An upper beam with cameras and flash lamps stands over a lower beam. This part is the short upright between them, near the middle of their length. Yearly need: 12.

Datum: the lower beam's flat top, on the upright's own axis. The upper beam's underside is 207.5 mm higher. Both beams are 35 mm wide, and through each comes one M8 screw on the axis, which reaches 21 mm into this part. A corner bracket stands behind it on the lower beam. Its M6 screw meets the rear face 42 mm up, with a nut for an 8 mm slot.

In rough going the heads press down with 300 N and push sideways with 100 N at the top. Rain and dust, no shelter.

Both screws arrive on the axis, so I want a bar with a core that can be threaded. Slotted profile, 35 x 35 in 6063-T6, has one: its 6.8 mm bore is tapped M8, 24 mm deep at each end, which leaves 3 mm beyond the screw's tip. The slot in its rear face takes the bracket's nut at 42 mm, so no cross hole is needed.

The sideways push is what the joint must resist. At the foot it makes 100 N x 207.5 mm = 21 N m. Tipping over an edge 17.5 mm from the screw, that adds 1.2 kN to the screw, well under what an M8 clamps with. A thinner post would have a shorter lever and load its screw more.

The ends are sawn square, since their flatness keeps the upper beam level. It is left bare.

The part in CadQuery (millimetres):

```python
"""Spine post."""

import cadquery as cq

PROFILE, SLOT, LIP, SLOT_DEPTH, CAVITY, CORE = 35, 8.2, 2.5, 11, 16.4, 6.8  # slot 8 profile, core for M8
HALF = PROFILE / 2
LOWER_SPINE_Z = 1468.5
UPPER_SPINE_Z = 1711


def both(points):
    """Points of the right half, and their mirror images in reverse order."""
    return [*points, *[(-x, y) for x, y in reversed(points) if x]]


def slotted_bar(length, tapped=()):
    """The rig's profile along z; tapped: the ends (0 or 1) whose core takes an M8 screw."""
    floor, roof = HALF - SLOT_DEPTH, HALF - LIP
    groove = [(SLOT / 2, HALF + 1), (SLOT / 2, roof), (CAVITY / 2, roof), (CAVITY / 2, floor + 3.4), (CAVITY / 2 - 3.4, floor)]
    bar = (
        cq.Workplane("XY")
        .rect(PROFILE, PROFILE)
        .extrude(length)
        .edges("|Z")
        .fillet(2)
        .faces(">Z")
        .workplane(origin=(0, 0, length))
        .rarray(10.2 + 15.5, 10.2 + 15.5, 2, 2)
        .rect(15.5 - 10.2, 15.5 - 10.2)
        .cutThruAll()
        .faces(">Z")
        .workplane(origin=(0, 0, length))
        .hole(CORE)
    )
    slot = cq.Workplane("XY").polyline(both(groove)).close().extrude(length)
    for angle in (0, 90, 180, 270):
        bar = bar.cut(slot.rotate((0, 0, 0), (0, 0, 1), angle))
    for far in tapped:
        bar = bar.faces(">Z" if far else "<Z").workplane(origin=(0, 0, far * length)).hole(8, 24)
    return bar


length = UPPER_SPINE_Z - LOWER_SPINE_Z - PROFILE
tapped = [0, 1]

result = slotted_bar(length, tapped)
```
